Four of these in each robot (1,200 a year) carry the payload rails on the steel frame, so that the plastic deck between them takes no load.

From the frame's top face to the underside of the rail is 112 mm. Below, an M6 × 16 screw comes up through 3 mm of steel. Above, another comes down through the rail's 3 mm floor. The rail is 20 mm wide and should cover the post.

The post passes the deck's underside just below the rail. Nobody can hold it with a spanner when the upper screw is tightened; the opening in the deck can be shaped to suit the post and stop it turning.

Worst load on one post: 500 N down, with 70 N sideways at the top.

A post that the deck can keep from turning needs flats, and hexagon bar has them already. I saw it from 16 mm bar in 6061-T6, then face and tap both ends on the lathe; nothing else is machined. Across its corners it measures 18.5 mm, so the 20 mm rail covers it.

Facing sets the length of 112 mm, which matters because four posts must carry two rails level.

Each screw reaches 13 mm into the post, so the M6 threads are 15 deep, with the drill running 3 further.

If the top were quite free, 70 N would bend the foot with 70 × 112 = 7.8 N m. Over about 420 mm³ that is 19 MPa. The 500 N downward adds only 2 to 3 MPa.

CAD program (CadQuery, mm):

```python
"""Payload post."""

import math

import cadquery as cq

DECK_Z = 248
SHEET, MEMBER_T = 2, 3
RAIL_Z = 111
MEMBER_Z = RAIL_Z + SHEET
FRAME_TOP = MEMBER_Z + MEMBER_T
TSLOT = 20
POST_AF = 16
POST_H = DECK_Z - TSLOT - FRAME_TOP
POST_THREAD = 15

post = cq.Workplane("XY").polygon(6, POST_AF / math.cos(math.pi / 6)).extrude(POST_H)
for end in ("<Z", ">Z"):
    post = post.faces(end).workplane().hole(6, POST_THREAD)  # M6
    post = post.faces(end).workplane().hole(5, POST_THREAD + 3)

result = post
```
